Two inductive sensors tell a robot's controller that its elbow drive is near an end of its travel. They sit still on a rail; a target on the moving yoke has to pass in front of them.
- Yoke: a flat upright face with two M6 threads, 13 mm deep, one 30 mm above the other. The yoke ends about 20 mm below the lower thread.
- Sensor faces: 40 mm square, parallel to that face and 40 mm from it, centred on the line of the two threads. Range 15 mm on steel.
- The target must cover a sensor from 35 to 90 mm below the lower thread. Next to the threads it must not trip one.
- No contact and no load except its own weight and the arm's jolts.
- One per robot, 200 robots a year.

The sensors want steel close by in one place and well away in another, which makes a stepped profile. I laser-cut it from 25 mm S235 plate and drill the two screw holes across, so the step costs nothing extra.

The head is 32 mm high, which leaves 8 mm to the sensor, about half its range. It runs from 33 to 93 mm below the lower thread, so it covers the stretch asked for with a little over at each end.

The foot is only 10 mm thick. Its surface stays 30 mm from the sensors, twice their range, and the screw heads on it 24 mm, so the screwed part passes unseen. An M6 × 20 through it gets 10 mm of thread in the yoke.

Foot and head are one piece, and the head hangs below the yoke's end. With no load on it, 25 mm of width is ample for strength. For the sensors it is narrow: their 15 mm is rated on a steel plate 45 mm square, three times the range, so they see this head only from somewhat nearer. It passes at 8 mm, but the sensor maker's curve for narrow targets must confirm that distance before the part is made. Paint keeps rust off and doesn't trouble an inductive sensor.

The part in OpenSCAD (millimetres):

```openscad
/*
Switch dog. For the last 35 mm at each end of the stroke it lies under the head of a sensor on the rail.
y runs from the yoke's face toward the sensors, and z up; the lower thread is at x = -15, z = -300
*/

$fn = 96;
eps = 0.01;

CLEAR = 6.6;  // M6
RAIL_X = -15;
SWITCH_DOG = [[0, -255], [0, -393], [32, -393, 3], [32, -333, 3], [10, -333, 5], [10, -255]];  // out from the yoke's face, and height
SWITCH_DOG_T = 25;
SWITCH_DOG_SCREWS = [[RAIL_X, -270], [RAIL_X, -300]];

function xy(c) = [c[0], c[1]];
function unit(v) = v / norm(v);

// The points of a square corner c between its neighbours a and b, rounded if it has a radius
function corner(a, c, b) =
    len(c) < 3 ? [c] :
    let (
        r = c[2],
        u = unit(xy(a) - xy(c)),
        v = unit(xy(b) - xy(c)),
        centre = xy(c) + r * (u + v),
        steps = $fn / 4
    )
    [for (i = [0 : steps]) centre - r * (v * cos(90 * i / steps) + u * sin(90 * i / steps))];

// A polygon through corners [u, v] or [u, v, radius]
module outline(corners) {
    n = len(corners);
    polygon([
        for (i = [0 : n - 1])
            each corner(corners[(i + n - 1) % n], corners[i], corners[(i + 1) % n])
    ]);
}

module holes(d, depth, at) {
    for (p = at)
        translate([p[0], -eps, p[1]])
            rotate([-90, 0, 0])
                cylinder(d = d, h = depth + 2 * eps);
}

difference() {
    translate([RAIL_X - SWITCH_DOG_T / 2, 0, 0])
        rotate([90, 0, 90])
            linear_extrude(height = SWITCH_DOG_T)
                outline(SWITCH_DOG);
    holes(CLEAR, SWITCH_DOG[len(SWITCH_DOG) - 1][0], SWITCH_DOG_SCREWS);
}
```
